On a plate lifter, this part hangs a crossarm under a 90 mm square beam and lets it slide along and be locked. Take the middle of the beam's top face as datum. The arm is a 40 mm square tube with 8 mm corner radii, running across the beam with its centre 112 mm below the datum when eased, which leaves 2 mm between arm and beam. One M12 screw presses down on the beam at the datum and lifts this part with the arm. A 60 x 52 x 6 mm doubler, 60 mm across the beam, is welded under the top to lengthen that thread. Load and clamping put up to 6 kN through the part, and the load acts 32 mm to one side of the arm's centreline. Valves on the arm begin 31 mm from its centreline on one side. The yearly need is 480, for indoor use with some water about.

The load path is a loop round the beam, so one flat bar bent to a U does the job: S355, 60 x 8 mm. It is 91.5 mm wide inside, 1.5 mm more than the beam. Half its width, 30 mm, stays clear of the valves. The 10 mm inside radius of its bends is too tight for cold bending: 8 mm S355 wants about 16 mm, and the doubler is welded less than 6 mm from them. The bar is therefore bent red-hot, at about 900 °C, and left to cool in still air; bent cold, the corners that carry the load might crack. It is ordered normalised, so that it keeps its strength through the heat, and its scale is blasted off before welding and plating.

The arm passes through a 41.5 mm square window in each leg. The windows are milled after bending, because holes cut in the flat would not line up well enough for a sliding tube. Below each window 14 mm of leg remains. With 3 kN on the 24 mm of the tube's flat, it would see about 85 MPa even as a freely supported span of 41.5 mm.

The top lies 6 mm above the beam, which is the doubler's room. At the doubler's edge, 3 kN x 20 mm on the 60 x 8 section gives about 93 MPa. The load acts 2 mm beyond the strap's edge, so the strap can tip until the doubler meets the beam; a load test has to show how firmly it holds. The M12 thread goes through the top and is tapped together with the doubler after welding. Zinc plating suits a sliding part better than thick paint.

CAD program (CadQuery, mm):

```python
"""Saddle. Straddles the beam and carries the crossarm in its two windows."""

import cadquery as cq

M12 = (12, 1.75)
ARM, ARM_R, ARM_Z = 40, 8, 119
SLIDE_PLAY = 1
SADDLE_PLAY = 2  # between arm and beam with the clamp eased: room for two coated EN 10210 tubes at their largest
BEAM = 90
BEAM_Z = ARM_Z + ARM / 2 + SADDLE_PLAY + BEAM / 2
BEAM_TOP = BEAM_Z + BEAM / 2
SADDLE_W, SADDLE_T, SADDLE_BEND, SADDLE_FOOT_Z = 60, 8, 10, 85  # bent red-hot: the radius is too tight for bending 8 mm S355 cold
SADDLE_INSIDE = BEAM + 1.5
DOUBLER_T = 6
SADDLE_H = DOUBLER_T + SADDLE_T

SADDLE_FOOT = SADDLE_FOOT_Z - BEAM_TOP
SADDLE_WINDOW, SADDLE_WINDOW_Z = ARM + SLIDE_PLAY + 0.5, ARM_Z + (SLIDE_PLAY + 0.5) / 2 - BEAM_TOP

inside = (
    cq.Workplane("XY", origin=(0, 0, SADDLE_FOOT))
    .box(SADDLE_INSIDE, SADDLE_W, DOUBLER_T - SADDLE_FOOT, centered=(True, True, False))
    .edges("|Y and >Z")
    .fillet(SADDLE_BEND)
)

windows = (
    cq.Workplane("XY", origin=(0, 0, SADDLE_WINDOW_Z))
    .box(2 * BEAM, SADDLE_WINDOW, SADDLE_WINDOW)
    .edges("|X")
    .fillet(ARM_R)
)

saddle = (
    cq.Workplane("XY", origin=(0, 0, SADDLE_FOOT))
    .box(SADDLE_INSIDE + 2 * SADDLE_T, SADDLE_W, SADDLE_H - SADDLE_FOOT, centered=(True, True, False))
    .edges("|Y and >Z")
    .fillet(SADDLE_BEND + SADDLE_T)
    .cut(inside)
    .cut(windows)
)

# M12, tapped right through the top
result = saddle.cut(
    cq.Workplane("XY", origin=(0, 0, DOUBLER_T - 1)).circle(M12[0] / 2).extrude(SADDLE_T + 2)
)
```
